A plate closes the front of a linear unit's housing, lets the slide through, and holds two oiled felts against its tracks. From the slide's axis, the housing face is 62 mm wide and 105 mm high with 4.5 mm bevels. It has M3 threads at (-25, ±44) and (25, ±31), and 3 mm dowels at (-10, ±31) that stand out 5.2 mm. The slide is 48 by 55 mm with 2.5 mm bevels; 6 mm tracks centred at ±27 mm stand out of its top and bottom, in ridges 11 mm wide and 1.1 mm high. Each felt is 14 mm wide and 3 mm thick and reaches from 28.8 to 38 mm off the axis. Oil must reach both felts from outside. A flat cable crosses 7.3 mm in front of the housing face. Chips and dust occur; 400 are needed a year.

The plate carries little load but needs pockets and edge drillings, so it is milled from 6061 and anodised. At 6 mm it stays 1.3 mm behind the cable, and counterbores 3.2 mm deep sink the M3 heads.

The opening follows the slide with 0.6 mm along its sides and 0.48 mm at its bevels, where the opening's corners have a 4 mm radius. A 12 mm wide slot continues it to 61.2 mm high, which gives the tracks the same 0.6 mm. Play is safe here because the rollers guide the slide.

The felts lie in one pocket milled from the rear, 14 by 76 mm and 2.8 mm deep. A 3 mm felt is squeezed by 0.2 mm against the housing and cannot be dragged out. From the top and bottom edges a 2 mm drilling breaks into the pocket's end. Its M3 mouth takes a nipple or a plug. The dowel holes are 3.1 mm, so the plate slips on by hand.

The model, in build123d:

```python
"""Front plate."""

from dataclasses import dataclass
from functools import cache
from math import radians, tan
from build123d import *

PX = (1, 0, 0)
BOTH = (1, -1)
ON_BASE = (Align.CENTER, Align.CENTER, Align.MIN)
PITCH = {2.5: 0.45, 3: 0.5, 4: 0.7, 5: 0.8, 6: 1}
CLEAR = {3: 3.4, 4: 4.5, 5: 5.5, 6: 6.6}
COUNTERBORE = {3: (6, 3.2), 4: (7.5, 4.2), 5: (9.5, 5.2)}
DRILL_POINT = 140
CORNER_M = 2.5
HALF_W = 31
HALF_H = 52.5
BEVEL = 4.5
FRONT_T = 6
APERTURE_PLAY, APERTURE_R = 0.6, 4
END_SCREWS = [(y, s * z) for y, z in ((-25, 44), (25, 31)) for s in BOTH]
END_DOWELS = [(-10, s * 31) for s in BOTH]
FELT_W = 14
FELT_Z = 38
FELT_POCKET = 2.8
TRACK_D = 6
TRACK_Z = 27
SLIDE_Y = 24
SLIDE_Z = 27.5


@dataclass(frozen=True)
class Holes:
    """Like holes. kind: drill, flat (bottomed), ream, tap or sink (90 degree countersink); lead: chamfer at the mouth."""
    kind: str
    d: float
    depth: float
    into: tuple
    at: list
    through: bool = False
    fine: float = 0
    lead: float = 0

    @property
    def pitch(self):
        return self.fine or PITCH[self.d]

    @property
    def pilot(self):
        """Diameter and full depth of the hole that is drilled first."""
        if self.kind == "tap":
            return round(self.d - self.pitch, 1), self.depth + (0 if self.through else round(1.5 * self.pitch + 0.3, 1))
        if self.kind == "ream":
            return round(self.d - 0.2, 1), self.depth
        return self.d, self.depth


def screw_holes(m, thickness, into, at, sunk=False):
    """Clearance holes for a socket screw, with their counterbores if the head is sunk."""
    return [Holes("flat", *COUNTERBORE[m], into, at)] * sunk + [Holes("drill", CLEAR[m], thickness, into, at, True)]


def cut_holes(table):
    """Cuts a table of holes into the part that is being built."""
    for h in table:
        with Locations(*[Plane(p, z_dir=h.into) for p in h.at]):
            if h.kind == "sink":
                Cone(h.d / 2, 0, h.d / 2, align=ON_BASE, mode=Mode.SUBTRACT)
                continue
            Cylinder(h.d / 2, h.depth, align=ON_BASE, mode=Mode.SUBTRACT)
            if h.lead:
                Cone(h.d / 2 + h.lead, h.d / 2 - 0.1, h.lead + 0.1, align=ON_BASE, mode=Mode.SUBTRACT)
            if h.kind != "flat" and not h.through:
                d, depth = h.pilot
                if depth > h.depth:
                    Cylinder(d / 2, depth, align=ON_BASE, mode=Mode.SUBTRACT)
                with Locations((0, 0, depth)):
                    Cone(d / 2, 0, d / 2 / tan(radians(DRILL_POINT / 2)), align=ON_BASE, mode=Mode.SUBTRACT)


def outline(points, mode=Mode.ADD):
    """A polygon in the current sketch; a third number rounds that corner."""
    corners = [p[:2] for p in points]
    if sum(a[0] * b[1] - a[1] * b[0] for a, b in zip(corners, corners[1:] + corners[:1])) < 0:
        corners.reverse()
    face = Face(Wire.make_polygon(corners))
    for x, y, r in (p for p in points if len(p) == 3):
        face = face.fillet_2d(r, [face.vertices().sort_by_distance((x, y, 0))[0]])
    add(face, mode=mode)


def both_ways(half):
    """A section from its upper half."""
    return [*half, *[(p[0], -p[1], *p[2:]) for p in reversed(half)]]


def octagon(u, v, bevel):
    return both_ways([(-u, v - bevel), (bevel - u, v), (u - bevel, v), (u, v - bevel)])


FRONT_HOLES = [
    *screw_holes(3, FRONT_T, PX, [(-FRONT_T, *p) for p in END_SCREWS], sunk=True),
    Holes("drill", 3.1, FRONT_T, PX, [(-FRONT_T, *p) for p in END_DOWELS], True),
    *[h for s in BOTH for h in (Holes("tap", 3, 6, (0, 0, -s), [(-FRONT_T / 2, 0, s * HALF_H)]),
                                Holes("drill", 2, HALF_H - FELT_Z + 1, (0, 0, -s), [(-FRONT_T / 2, 0, s * HALF_H)]))]]


@cache
def make_front_plate():
    with BuildPart() as part:
        with BuildSketch(Plane.YZ):
            outline(octagon(HALF_W, HALF_H, BEVEL))
            RectangleRounded(2 * (SLIDE_Y + APERTURE_PLAY), 2 * (SLIDE_Z + APERTURE_PLAY), APERTURE_R, mode=Mode.SUBTRACT)
            RectangleRounded(12, 2 * (TRACK_Z + TRACK_D / 2 + APERTURE_PLAY), CORNER_M, mode=Mode.SUBTRACT)
        extrude(amount=-FRONT_T)
        with BuildSketch(Plane.YZ):  # pockets for the oiled felts
            RectangleRounded(FELT_W, 2 * FELT_Z, CORNER_M)
        extrude(amount=-FELT_POCKET, mode=Mode.SUBTRACT)
        cut_holes(FRONT_HOLES)
    return part.part


result = make_front_plate()
```
